We need the lid for the middle of a plasma unit's case. It lifts off upward for service and carries no load. Datum: the vertical gas axis, at the unit's underside; x runs along the unit.

- End caps, 241 mm wide and 267 high, stop at x −177.5 and 165.5. The lid lies flush with them.
- The base's side flanges, also 241 over their outsides, end 16.5 up.
- Frames and rails behind the lid are 237 wide; their top is at 265. They hold M3 nuts: on both sides at x −167.5 and 155.5, heights 24, 126 and 227.5, and at x −6, height 24; on top at the same two x, y ±53.2.
- M3 threads also lie below the top at x ±56, y ±53.2.
- A round gas port, 82 across, rises through the top on the axis.
- Lifting eyes, 1/4-20, pass through at x ±100.1, y ±53.2.
- An earth lead from the base bolts to an M5 weld stud on the lid's inside, at x −135, y 118.5, height 70.

Air inside may reach 60 °C. 1,000 a year.

One folded sheet closes three sides and lifts straight off, so I make the lid as an upturned U of 2 mm 5052, laser cut, bent and powder coated. It is 342 mm long, which leaves 0.5 mm at each seam, and its sides end 17 mm up, 0.5 mm above the base's flange.

The sides are 250 mm deep on a 241 mm top. With plain 90° bends, the first side would swing into the brake's ram while the second is bent. Each corner is therefore bent in two hits, 15° and then 75°, with a narrow facet between.

The 22 screws are countersunk 1.3 mm deep, so the outside stays flush. The port's hole is 83.5 mm, a gap of 0.75 mm all round, and the eyes get 7.5 mm holes. Hands hold the lid by its rims, so the edges are broken by 0.3 mm.

The earth stud is a bought part and not in the model. It is welded on before coating and its flange is masked, because the lid's screws bear on paint and are no sure path to earth.

The model, in CadQuery:

```python
"""Cover."""

from math import cos, radians, sin
import cadquery as cq

UNC_QUARTER_CLEAR = 7.5  # 1/4-20
SIDES = (-1, 1)

LENGTH, WIDTH, HEIGHT = 438, 241, 267
FRONT = -235.5
REAR = FRONT + LENGTH
HALF = WIDTH / 2
FRONT_CAP, REAR_CAP, SEAM, STRIP = 58, 37, 0.5, 17
FRONT_SEAM, REAR_SEAM = FRONT + FRONT_CAP, REAR - REAR_CAP
COVER_X, COVER_L = (FRONT_SEAM + REAR_SEAM) / 2, REAR_SEAM - FRONT_SEAM - 2 * SEAM
T = 2
BEND_R = 2
OUTER_R = BEND_R + T
BRUSHED_EDGE = 0.3  # the cover is too large to tumble
LAST_HIT, FACET = 75, 5.7  # at the cover's corners
LOW_ROW = 24
HIGH_ROWS = (126, 227.5)
INSET = 10
TOP_PITCH = 112
SINK_D, SINK_HOLE = 6.3, 3.7
EYE_PITCH, TOP_ROWS = 200.2, 106.4
INLET_BOSS = 82
HOOP_X = (FRONT_SEAM + INSET, REAR_SEAM - INSET)
RAIL_X = (HOOP_X[0], COVER_X, HOOP_X[1])
TOP_SCREWS = [(x, s * TOP_ROWS / 2) for x in (*HOOP_X, -TOP_PITCH / 2, TOP_PITCH / 2) for s in SIDES]
SIDE_SCREWS = [(x, z) for x in HOOP_X for z in HIGH_ROWS] + [(x, LOW_ROW) for x in RAIL_X]


def deep_channel(width, height, length):
    """An upturned U whose corners are bent in two hits, so that the first leg clears the brake's ram."""
    half = [(width / 2, -height), (width / 2, -FACET * sin(radians(LAST_HIT))), (width / 2 - FACET * cos(radians(LAST_HIT)), 0)]
    return (
        cq.Workplane("YZ")
        .polyline(half + [(-y, z) for y, z in reversed(half)])
        .close()
        .extrude(length / 2, both=True)
        .edges("|X and (not <Z)")
        .fillet(OUTER_R)
        .faces("|X or <Z")
        .shell(-T, kind="intersection")
    )


brushed = True

top = cq.Workplane("XY", origin=(0, 0, HEIGHT))

cover = (
    deep_channel(WIDTH, HEIGHT - STRIP, COVER_L)
    .translate((COVER_X, 0, HEIGHT))
    .copyWorkplane(top)
    .pushPoints([(0, 0)])
    .hole(INLET_BOSS + 1.5, T)
    .copyWorkplane(top)
    .rarray(EYE_PITCH, TOP_ROWS, 2, 2)
    .hole(UNC_QUARTER_CLEAR, T)
)

# Breaks the edges of a cut on both sides of the sheet.
if brushed:
    cover = (
        cover.edges("<X or >X or <Z or %CIRCLE")
        .filter(lambda edge: abs(edge.Length() - T) > 0.01)
        .chamfer(BRUSHED_EDGE)
    )

cover = cover.copyWorkplane(top).pushPoints(TOP_SCREWS).cskHole(SINK_HOLE, SINK_D, 90, T)
for s in SIDES:
    side = cq.Workplane(cq.Plane(origin=(0, s * HALF, 0), xDir=(1, 0, 0), normal=(0, s, 0)))
    cover = (
        cover.copyWorkplane(side)
        .pushPoints([(x, -s * z) for x, z in SIDE_SCREWS])
        .cskHole(SINK_HOLE, SINK_D, 90, T)
    )

result = cover
```
